Two of these parts flank each seedling-tray feeder, four a machine and 600 a year. The datum is the rear of two M6 bolts that hold the part to the machine's wall; the other is 360 mm ahead, level with it. In the gap between the tray chute and the wall, 9.5 mm wide, the part holds a 17 mm bush for the feed shaft at (43, 48) mm, forward and up. Two cross bars, 5 × 25 mm, end on it at (100, 8) and (29, 143), leaning back 28 degrees. M5 screws hold a moulded cover at (28, 204), (80, 122) and (340, 47), and a tray guide at (1, 187) and (−13, 214). A 10 mm rod at (192, 79) and a 1.5 mm sheet apron, folded from (298, 87) over (372, 63) to (403, 30), are welded in between the feeder's two plates. The cover's rim follows a sloping outline about 460 mm long and 230 mm high. Pushing out a row of plugs loads the feeder with about 150 N, 13 times a minute, in wet peat.

Every interface lies in one plane, so a flat laser-cut plate of S235 holds them all in position with no fixture but the weld jig for the bars, rod and apron. It is painted after welding.

At 4 mm it leaves 5.5 mm beside the chute for the bush's flange and the tray guide. It also gives the M5 screws five full threads, so no nuts are needed behind the cover, where no hand reaches.

The upper outline follows the cover and stands just outside its rim, so the thin plastic edge is backed all round. Below, a straight foot 390 mm long joins the two M6 holes and lies flat against the wall. The 150 N of pushing is small for a plate loaded in its own plane; threads and bush set the thickness.

The part in CadQuery (millimetres):

```python
"""Feeder side. x forward, y up; the datum, the rear M6 hole, is at (400, 808)."""

import math
import cadquery as cq

CHEEK = [(344, 825, 8), (372, 1033, 8), (426, 1058, 8), (622, 897, 60), (711, 896, 90), (807, 859, 8), (788, 828, 8)]
CHEEK_SCREWS = [(428, 1012), (480, 930), (740, 855)]
WALL_T = 4
CHUTE_AT = (504, 818)
CHUTE_LEAN = 28
FEED_AT = (-36.3, 62)
FEEDER_BOLTS = [(400, 808), (760, 808)]
GUIDE_SCREWS = [(-8, 205), (-8, 235)]


def polar(r, angle, about=(0, 0)):
    return (about[0] + r * math.cos(math.radians(angle)), about[1] + r * math.sin(math.radians(angle)))


def on_chute(n, u):
    return polar(u, CHUTE_LEAN + 90, polar(n, CHUTE_LEAN, CHUTE_AT))


def make_feeder_side():
    cheek = cq.Workplane("XY").polyline([(x, y) for x, y, r in CHEEK]).close().extrude(WALL_T)
    for x, y, r in CHEEK:
        cheek = cheek.edges(cq.selectors.NearestToPointSelector((x, y, WALL_T / 2))).fillet(r)
    cheek = cheek.faces(">Z").wires().toPending().offset2D(2).extrude(-WALL_T, combine=False)

    foot = cq.Workplane("XY").moveTo(580, 819).rect(390, 42).extrude(WALL_T).edges("|Z and <Y").fillet(6)

    return (
        cq.Workplane("XY")
        .add(cheek.val())
        .union(foot)
        .pushPoints(CHEEK_SCREWS + [on_chute(*p) for p in GUIDE_SCREWS])
        .circle(5 / 2)
        .cutThruAll()
        .pushPoints([on_chute(*FEED_AT)])
        .circle(17 / 2)
        .cutThruAll()
        .pushPoints(FEEDER_BOLTS)
        .circle(6.6 / 2)
        .cutThruAll()
    )


result = make_feeder_side()
```
